Inside a claw's hollow spindle, a 26 mm gearhead drives a nut, and this part fixes the gearhead there. From the gearhead's face forward, the spindle's bore is 25.2 mm up to 10 mm and narrows to 24 mm beyond, with 4.1 mm cross holes on both sides at 4 mm. The gearhead has two M3 threads, 6 mm deep, on a 19 mm circle. The nut's 12.6 mm shank reaches back to 1 mm, and its 23.9 mm shoulder turns at 10.2 mm. As the claw opens against a jam, that shoulder pushes back with up to 6,950 N; the motor's reaction is then 4.5 N m. Sixty are needed a year.

The space is a short cylinder, so the part is a ring turned from 303 stainless: 25.1 mm outside, 13 mm bore for the nut's shank and 10 mm long. That leaves the nut 0.2 mm of end play, and the front face catches its thrust.

Two 4 mm pins from the sides, through the spindle's cross holes, hold it. They share 6,950 N over 25 mm², or 277 MPa in shear, which steel grooved pins bear. In the ring they bear over 5.8 mm each, about 150 MPa. That suits steel better than a softer metal.

The gearhead's screws must not touch the turning nut. A groove 7 mm wide and 3.5 mm deep across the front face sinks their 3 mm heads. It leaves 6.5 mm beneath them, so M3 × 12 screws reach 5.5 mm into the gearhead.

The part in OpenSCAD (millimetres):

```openscad
// Grip ring.

$fn = 96;

SPINDLE_D = 30;
SPINDLE_BORE = 25.2;
GRIP_MOTOR_PCD = 19;
GRIP_RING_T = 10;
GRIP_RING_SEAT = 6.5;
GRIP_RING_PIN = 4;
LEAD_IN = 0.5;
CLEAR_3 = 3.4;
eps = 0.01;

// A shaft along z, with a lead-in chamfer at both ends.
module shaft(d, length, lead = LEAD_IN) {
    rotate_extrude()
        polygon([
            [0, 0],
            [d / 2 - lead, 0],
            [d / 2, lead],
            [d / 2, length - lead],
            [d / 2 - lead, length],
            [0, length]
        ]);
}

module through(d, thickness) {
    translate([0, 0, -eps])
        cylinder(d = d, h = thickness + 2 * eps);
}

difference() {
    shaft(SPINDLE_BORE - 0.1, GRIP_RING_T);

    through(13, GRIP_RING_T);

    translate([-7 / 2, -30 / 2, GRIP_RING_SEAT])
        cube([7, 30, GRIP_RING_T - GRIP_RING_SEAT + eps]);

    for (a = [90, 270])
        rotate([0, 0, a])
            translate([GRIP_MOTOR_PCD / 2, 0, 0])
                through(CLEAR_3, GRIP_RING_T);

    translate([-SPINDLE_D / 2, 0, GRIP_RING_PIN])
        rotate([0, 90, 0])
            cylinder(d = 4, h = SPINDLE_D);
}
```
